A 2 kg indoor flying robot lands on four legs, and I need you to design one. Heights are from the ground.

The leg hangs from a plastic fork. The fork's slot is 2.8 mm wide, open in the radial direction, with its mouth at 113 mm and its end at 126.9 mm. Two M2 screws cross it at 116.5 and 123 mm, on the leg's centre line. The fork's cheeks are 12 mm wide.

The rotor tips sweep past 25 mm inward of that centre line. A level landing at 0.5 m/s puts an estimated 65 N along each leg, with some side load when the robot drifts. The fork is meant to break before the leg does. Every gram counts in flight. Make 40 a year.

Buckling governs, since the leg is held only at its top. The slot fixes the thickness at 2.5 mm. With a mean width of 10.5 mm, I = 10.5 × 2.5³ / 12 = 13.7 mm⁴. Free for 113 mm, it buckles at π² E I / (4 L²):

- 7075-T6 aluminium, E = 71 GPa: 188 N, nearly three times the landing load.
- Phenolic laminate, E about 9 GPa: 24 N, which fails.

So it is aluminium, drilled and routed from sheet and anodised black, at about 9 g.

The blade is 12 mm wide in the fork, matching its cheeks. Below that it tapers to 9 mm, because bending from a side load falls off toward the ground. The tip is a full 4.5 mm radius, so it slides instead of digging in. Its inner edge stays 19 mm from the rotor tips. Two 2.2 mm holes take the screws.

The model, in CadQuery:

```python
"""Leg."""

import cadquery as cq

THICK = 2.5
TAP_CLEAR = 2.2
RING_Z = 140
RING_GAP = 15
RING_T = 0.6
LEG_TOP_W = 12
LEG_TIP_W = 9
LEG_SCREWS = (116.5, 123)
CRASH_T = 5
CRASH_Z = 113
CRASH_TOP = RING_Z - RING_GAP / 2 - RING_T

top = CRASH_TOP - CRASH_T
leg = (
    cq.Workplane("XY")
    .moveTo(LEG_TIP_W / 2, LEG_TIP_W / 2)
    .lineTo(LEG_TOP_W / 2, CRASH_Z)
    .lineTo(LEG_TOP_W / 2, top)
    .lineTo(-LEG_TOP_W / 2, top)
    .lineTo(-LEG_TOP_W / 2, CRASH_Z)
    .lineTo(-LEG_TIP_W / 2, LEG_TIP_W / 2)
    .threePointArc((0, 0), (LEG_TIP_W / 2, LEG_TIP_W / 2))
    .close()
    .pushPoints([(0, z) for z in LEG_SCREWS])
    .circle(TAP_CLEAR / 2)
    .extrude(THICK)
)

result = leg
```
